Joins three capillaries at either end of an upright sorbent column: one to the column, one each to a left and a right pump. Distances are from the front of the shield behind it, in mm.

- All three lines lie in a plane 18 in front.
- Fittings: M6 nuts on 1.6 capillary, with 3 long ferrules that seal on a flat floor.
- The upper one is held by a soft sleeve, 6 in diameter and 7 long, topped by a screw head 5.6 across that ends at 9.4.
- The lower one sits over a 5.6 screw head, 2.4 high, on a 0.4 thick spring clip. The clip's lip presses back from 23.8, and its floor lies 16 below the junction's axis.
- Both come off by hand.
- 1 bar, dilute acid, no metal in the liquid; bubbles must be visible. 80 a year.

One shape serves both ends, turned half round. It is clear acrylic: a 30 mm disc with a hollow stem, turned from bar and polished.

The disc is 12 mm thick, which leaves 3 mm on each side of an M6 thread. Three ports lie 120 degrees apart, so one points at the column and two lead off to the pumps. Each is 9.5 mm deep with a flat floor, and 1 mm passages meet in the middle, which keeps the mixing volume small.

The stem's bore is 5.8 mm: it squeezes the 6 mm sleeve and slips over the 5.6 mm head. Stem and disc end 24 mm from the shield, so the clip's lip is sprung by 0.2 mm.

Acrylic can craze under lasting load, so the nuts are only finger tight.

The part in CadQuery (millimetres):

```python
"""Junction. Its hollow stem plugs onto a rubber sleeve above, and onto the clip's screw head below: both come off by hand, with the column between them.

z = 0 is the stem's foot, 0.4 in front of the shield; z points away from the shield, and y up for the upper junction. LINE and STEM_BACK count from the shield's back."""

import cadquery as cq

SHIELD_T = 3
LINE = 21
PASSAGE_D = 1
PORT_THREAD = 8
PORT_DEPTH = 9.5
JUNCTION_D = 30
JUNCTION_T = 12
STEM_D = 10
STEM_BORE = 5.8
STEM_BORE_L = 9
CLIP_SHEET = 0.4
STEM_BACK = SHIELD_T + CLIP_SHEET
STEM_L = LINE - JUNCTION_T / 2 - STEM_BACK
TAP_DRILL = {3: 2.5, 4: 3.3, 5: 4.2, 6: 5}


def port(plane, depth=PORT_DEPTH):
    """Flat-bottomed M6 port, down from the given workplane."""
    thread = plane.circle(6 / 2).extrude(-PORT_THREAD)
    drill = plane.circle(TAP_DRILL[6] / 2).extrude(-depth)
    return thread.union(drill)


PORT_ANGLES = (30, 150, 270)

stem = cq.Workplane("XY").circle(STEM_D / 2).extrude(STEM_L).faces("<Z").edges().chamfer(0.5)
disc = (
    cq.Workplane("XY", origin=(0, 0, STEM_L))
    .circle(JUNCTION_D / 2)
    .extrude(JUNCTION_T)
    .edges("%CIRCLE")
    .chamfer(0.5)
)
junction = (
    stem.union(disc)
    .faces("<Z")
    .workplane(origin=(0, 0, 0))
    .cskHole(STEM_BORE, STEM_BORE + 1, 90, STEM_BORE_L)
)

side = cq.Workplane("YZ", origin=(JUNCTION_D / 2, 0, STEM_L + JUNCTION_T / 2))
passage = side.circle(PASSAGE_D / 2).extrude(-(JUNCTION_D / 2 + 0.3))
port_cut = port(side).union(passage)
for a in PORT_ANGLES:
    junction = junction.cut(port_cut.rotate((0, 0, 0), (0, 0, 1), a))

result = junction
```
